In a roller gauge, a rubber-tyred wheel turns two rows of bearing rings by friction, and this is the wheel's core. Measured from its end nearest the motor, the rows lie at 0 to 9 mm and 9.5 to 18.5 mm, and each needs one bonded tyre of 24 mm bore and 7 mm width beneath it; the gearmotor's 6 mm shaft reaches 16 mm in and has a flat 2.5 mm from its axis. The wheel is pressed on the rings with 17 N and slips at about 0.19 N m, and the tyres must stay in place when the wheel is taken off its shaft; 60 cores are needed a year.

The core is 18.5 mm long, as wide as both rows together. With a tyre flush at each end, 4.5 mm of bare rim is left in the middle. The M4 set screw's hole goes there, 9.25 mm from the end, so the wheel comes off its shaft without disturbing the rubber. The screw bears on the shaft's flat, where the edge of its 2.5 mm tip, 1.25 mm off the axis, takes 0.19 N m with only 152 N.

The rim is 23.94 mm in diameter, which leaves 0.03 mm all round for glue under the tyres. Chamfers of 0.5 mm at both ends lead them on.

It is turned from 6061-T6. Rim and reamed 6 mm bore are cut in one chucking, because a rim off centre would make the pressure on the rings rise and fall with each turn.

The model, in CadQuery:

```python
"""Wheel hub."""

import cadquery as cq

UPRIGHT_T = 10
BEARING_W = 9
SHIM_T = 0.5
SPACER_L = 8
BEARING_YS = [UPRIGHT_T + SPACER_L + k * (BEARING_W + SHIM_T) for k in (0, 1)]
PIN_END = BEARING_YS[1] + BEARING_W
MOTOR_SHAFT = 6
WHEEL_D = 36
TYRE_T = 6
HUB_L = PIN_END - BEARING_YS[0]

RIM_R = WHEEL_D / 2 - TYRE_T - 0.03  # with room for the glue
SET_SCREW = 4

result = (
    cq.Workplane("XY")
    .circle(RIM_R)
    .extrude(HUB_L)
    .faces("|Z")
    .edges()
    .chamfer(0.5)
    .faces(">Z")
    .workplane(origin=(0, 0, HUB_L))
    .hole(MOTOR_SHAFT)
    .copyWorkplane(cq.Workplane("YZ", origin=(RIM_R, 0, HUB_L / 2)))
    .circle(SET_SCREW / 2)
    .cutBlind(-(RIM_R - 1))
)
```
